Service staff check a centrifuge's speed by shining a stroboscope through the closed lid. The lid's roof has a 33 mm hole and is 2.5 mm thick. Beneath it, 1.5 mm below the roof's inner face, is the end of a tube whose rim runs from 16.2 to 18.5 mm radius, cut by four air notches 18 mm wide. This part fills the hole, and is held only by the roof and the tube when the lid's halves are screwed together. The top of the lid is wiped with 70% ethanol and should have no pocket that collects dirt. A fingertip may press on the middle with 50 N. We need 3,000 a year.

Clear polycarbonate, moulded in a polished tool, gives the view and takes a knock; its resistance to repeated ethanol wiping is to be tested.

The shape is a shallow plug with a flange. The flange, 38.6 mm across and 1.5 mm thick, fills the space between tube and roof, so the lid's own screws clamp it and no glue touches the clear faces. It reaches 2.8 mm under the roof all round. The plug rises 2.5 mm above it and ends flush with the lid, with 0.2 to 0.3 mm of play in the hole.

A solid plug would be 4 mm thick and prone to sink marks. It is hollowed from below, which leaves a 2 mm pane and a rim of about the same wall. As a simply supported disc, the pane sees about 15 MPa under 50 N from a 10 mm fingertip, a quarter of what polycarbonate bears.

The part in CadQuery (millimetres):

```python
"""Window."""

import cadquery as cq

LID_WALL = 2.5
SIGHT_D = 33
WINDOW_T = 1.5

r, top = SIGHT_D / 2 - 0.2, WINDOW_T + LID_WALL
window = (
    cq.Workplane("XZ")
    .polyline([
        (0, top),
        (r - 0.1, top),
        (r, WINDOW_T),
        (r + 3, WINDOW_T),
        (r + 3, 0),
        (r - 1.8, 0),
        (r - 2, top - 2),
        (0, top - 2),
    ])
    .close()
    .revolve(360, (0, 0, 0), (0, 1, 0))
)

result = window
```
